A radio-controlled tracked carrier needs the floor and end walls of its hull, 300 a year, to join two flat side plates 2 mm thick and 130 mm apart. Measure x forward and z up from the middle of the hull's top face. The floor's upper face is at z = -55, and the side plates have locating slots of 16.2 x 1.7 mm at x = -88 and 62, z = -55.75. A rear deck, with its underside at z = -2, has two tabs against the tail wall's inner face at x = -193, held by M4 screws at y = ±20, z = -12. A circuit board stands on four M3 clinch standoffs at x = 34 and 126, y = ±51, and a 380 g battery is strapped down behind it. At the nose, the tracks' outer face rounds (165, -29) at 23 mm radius, then slopes down and back at about 50 degrees; the hull must stay behind it, so that the tracks meet steps first.

The part only has to bend one way, so it is one laser-cut blank of 1.5 mm DC01 steel with four 45 degree folds and no corner seams. The side plates close it and are welded on, and the hull is powder coated as a whole.

At the nose the lower corner is cut back 21.5 mm. Left square at x = 184.5, it would stand about 12 mm ahead of the sloping track and strike a step first. The tail corner is cut back 13.5 mm.

Tabs 16 mm long stand out 2 mm each side and fill the side plates' slots, so the plates locate themselves for welding. The sheet's 1.5 mm leaves 0.2 mm of play there. The tail wall has 4.5 mm holes for the deck's screws, and the floor has 4.2 mm holes for the standoffs. Two further 10 mm holes lie high in the tail wall.

The part in CadQuery (millimetres):

```python
"""Hull tub."""

import cadquery as cq

RIGHT, LEFT = -1, 1
SIDES = (RIGHT, LEFT)
SHEET, FLOOR_T, BEND_R = 2, 1.5, 1.5
BAY_W, BAY_H = 130, 53
WALL_IN = BAY_W / 2
WALL_OUT = WALL_IN + SHEET
FLOOR_TOP = -SHEET - BAY_H
FLOOR_Z = FLOOR_TOP - FLOOR_T
TAIL_X, NOSE_X = -194.5, 184.5
TAIL_CHAMFER = 13.5
NOSE_CHAMFER = 21.5  # keeps the nose inside the tracks, so that they meet a 70 mm step first
NOSE_TOP = -22.5
TUB_LINE = [(TAIL_X, -SHEET), (TAIL_X, FLOOR_Z + TAIL_CHAMFER), (TAIL_X + TAIL_CHAMFER, FLOOR_Z),
            (NOSE_X - NOSE_CHAMFER, FLOOR_Z), (NOSE_X, FLOOR_Z + NOSE_CHAMFER), (NOSE_X, NOSE_TOP)]
TAB_XS = (-88, 62)
TAB_L = 16
LAMP_Y, LAMP_Z, LAMP_D = 50, -11, 10
TAIL_SCREW_Y, TAIL_SCREW_Z = 20, -12
CLEAR = {3: 3.4, 4: 4.5, 5: 5.3, 6: 6.5}
CLINCH_HOLE = {3: 4.2, 4: 5.4, 5: 6.4}
BOARD_X = 80
BOARD_HOLES = (92, 102)
STANDOFFS = [(BOARD_X + i * BOARD_HOLES[0] / 2, j * BOARD_HOLES[1] / 2) for i in (-1, 1) for j in (-1, 1)]


def folded(points, t, width):
    """Folded sheet, centred on the XZ plane, whose outer face runs through the points, turning left."""
    inner = inside_of(points, t)
    sheet = (
        cq.Workplane("XZ", origin=(0, width / 2, 0))
        .polyline(points + inner[::-1])
        .close()
        .extrude(width)
    )
    for corners, radius in ((points, BEND_R + t), (inner, BEND_R)):
        for x, z in corners[1:-1]:
            sheet = sheet.edges(cq.selectors.NearestToPointSelector((x, 0, z))).fillet(radius)
    return sheet


def inside_of(points, t):
    """The corners of the inner face of such a sheet."""
    p = [complex(*q) for q in points]
    ways = [(b - a) / abs(b - a) for a, b in zip(p, p[1:])]
    moved = [q + 2j * t * u * v / (u + v) for q, u, v in zip(p, ways[:1] + ways, ways + ways[-1:])]
    return [(q.real, q.imag) for q in moved]


tabs = (
    cq.Workplane("XY", origin=(0, 0, FLOOR_Z))
    .pushPoints([(x, 0) for x in TAB_XS])
    .box(TAB_L, 2 * WALL_OUT, FLOOR_T, centered=(True, True, False))
)

tub = (
    folded(TUB_LINE, FLOOR_T, BAY_W)
    .union(tabs)
    .copyWorkplane(cq.Workplane("YZ", origin=(TAIL_X, 0, 0)))
    .pushPoints([(s * LAMP_Y, LAMP_Z) for s in SIDES])
    .circle(LAMP_D / 2)
    .cutBlind(FLOOR_T)
    .copyWorkplane(cq.Workplane("YZ", origin=(TAIL_X, 0, 0)))
    .pushPoints([(s * TAIL_SCREW_Y, TAIL_SCREW_Z) for s in SIDES])
    .circle(CLEAR[4] / 2)
    .cutBlind(FLOOR_T)
    .copyWorkplane(cq.Workplane("XY", origin=(0, 0, FLOOR_Z)))
    .pushPoints(STANDOFFS)
    .circle(CLINCH_HOLE[3] / 2)
    .cutBlind(FLOOR_T)
)

result = tub
```
